Inside an incubator cabinet, a deck parts the warm insulated jacket from the plinth below, where the door's cords lie. Heights are from the bench, depths from the cabinet's rear face, widths from the middle.

- Its upper face is at 124. Foam boards are bonded on it, and the chamber stands on two foam ribs, 420 mm long, 151 to each side. Each rib passes down 250 N.
- Cabinet sides: inner faces at ±309.
- Front frame: rear face 558.5 deep. Its side flanges reach back to 530, with inner faces at ±307.5.
- Back panel: front face 1.5 deep, with M4 screws through it at ±200, height 111.
- Cords below reach up to 90.
- The base is already in place, so a welding gun reaches the sides only from above.
- No open way for air between jacket and plinth wider than a few millimetres.
- 3,000 a year.

One sheet of 1.5 mm galvanised steel, laser cut and folded, spans the cabinet. Its side flanges stand up 22 mm above the deck, because the base closes the space below and the welding gun works from above.

Those flanges stop at 527 mm, 3 mm before the frame's own flanges. From there a flat apron, 608 mm wide, runs on between them to 558 mm. It leaves 0.5 mm at the frame's face and 3.5 mm at each side, which shuts the jacket off from the plinth.

At the rear a flange turns down 24 mm. It holds two M4 clinch nuts in 5.4 mm holes, so the back panel's screws tie the rear edge to a sheet standing on edge, which hardly gives. It ends at height 100, clear of the cords.

The front edge has no such help. With 250 N on each rib, 158 mm from the sides, the sag there is the weak point and has to be tested.

Alone, the sheet is too weak there. Taken as a strip 552 mm wide with both sides held fast, and without the foam's help, it sinks under the ribs by 250 × 158³ × (2 × 618 − 3 × 158) / (6 × 618 × 210,000 × 155) = 6 mm. The chamber's mouth has only 3 mm of room round it in the front frame. So before the deck goes into the cabinet, two angles folded from the same sheet, 30 mm wide and 20 mm high, are spot-welded across its underside, with their hanging legs 180 and 390 mm from the cabinet's rear face. They end 4 mm from the sides, beside the welded flanges, which carry them; the apron's ends have no such hold. They reach down to height 102.5, still 12 mm above the cords. Each angle takes half the load. Counted without the deck's sheet (2,500 mm⁴) and with its ends free to turn, it sinks under the ribs by 125 × 158² × (3 × 618 − 4 × 158) / (6 × 210,000 × 2,500) = 1.2 mm, within the mouth's 3 mm. The test is made on the deck with its angles.

CAD program (build123d, mm):

```python
"""Deck."""

from build123d import *

T = 1
T2 = 1.5
W = 620
D = 560
X = W / 2
FRAME_Y = D - T2
DECK_Z = 124
LAP_Y = 527
SIDES = (-1, 1)


def rear(x, z, y=0):
    """A place on a face that looks to the rear; its z points out of the face."""
    return Plane((x, y, z), x_dir=(1, 0, 0), z_dir=(0, -1, 0)).location


DECK_SCREWS = [rear(s * 200, DECK_Z - 13) for s in SIDES]


def strip(axis, start, end, t, *points, r=None):
    """A bent strip from start to end along an axis; points follow one face, and the metal lies to their left."""
    plane, way = {"x": (Plane.YZ, 1), "y": (Plane.XZ, -1), "z": (Plane.XY, 1)}[axis]
    near = [Vector(p) for p in points]
    left = [Vector(0, 0, 1).cross(b - a).normalized() for a, b in zip(near, near[1:])]
    mitres = [left[0], *[(a + b) / (1 + a.dot(b)) for a, b in zip(left, left[1:])], left[-1]]
    far = [p + m * t for p, m in zip(near, mitres)]
    with BuildPart() as part:
        with BuildSketch(plane.offset(way * start)) as edge:
            Polygon(*near, *far[::-1], align=None)
            for k in range(1, len(near) - 1):
                outer, inner = (near[k], far[k]) if left[k - 1].cross(left[k]).Z > 0 else (far[k], near[k])
                for corner, radius in ((outer, (r or t) + t), (inner, r or t)):
                    fillet(edge.vertices().sort_by_distance(corner)[0], radius)
        extrude(amount=end - start, dir=plane.z_dir * way)
    return part.part


def block(x, y, z, mode=Mode.ADD):
    """A box between two values on each axis."""
    with Locations((sum(x) / 2, sum(y) / 2, sum(z) / 2)):
        Box(abs(x[1] - x[0]), abs(y[1] - y[0]), abs(z[1] - z[0]), mode=mode)


def holes(places, d, depth=4):
    with Locations(*places):
        Hole(d / 2, depth)


x, under, low, high = X - T, DECK_Z - T2, DECK_Z - 24, DECK_Z + 22
with BuildPart() as deck:
    add(strip("y", 6, LAP_Y, T2, (-x, high), (-x, under), (x, under), (x, high)))
    block((5 - x, x - 5), (LAP_Y, FRAME_Y - 0.5), (under, DECK_Z))  # shuts the jacket off from the plinth
    add(strip("x", -250, 250, T2, (12, DECK_Z), (T2, DECK_Z), (T2, low)))
    for y in (180, 390):  # angles that carry the foam ribs, spot-welded on before the deck goes in
        add(strip("x", 4 - x, x - 4, T2, (y + 30, under), (y, under), (y, under - 20)))
    holes(DECK_SCREWS, 5.4)

result = deck.part
```
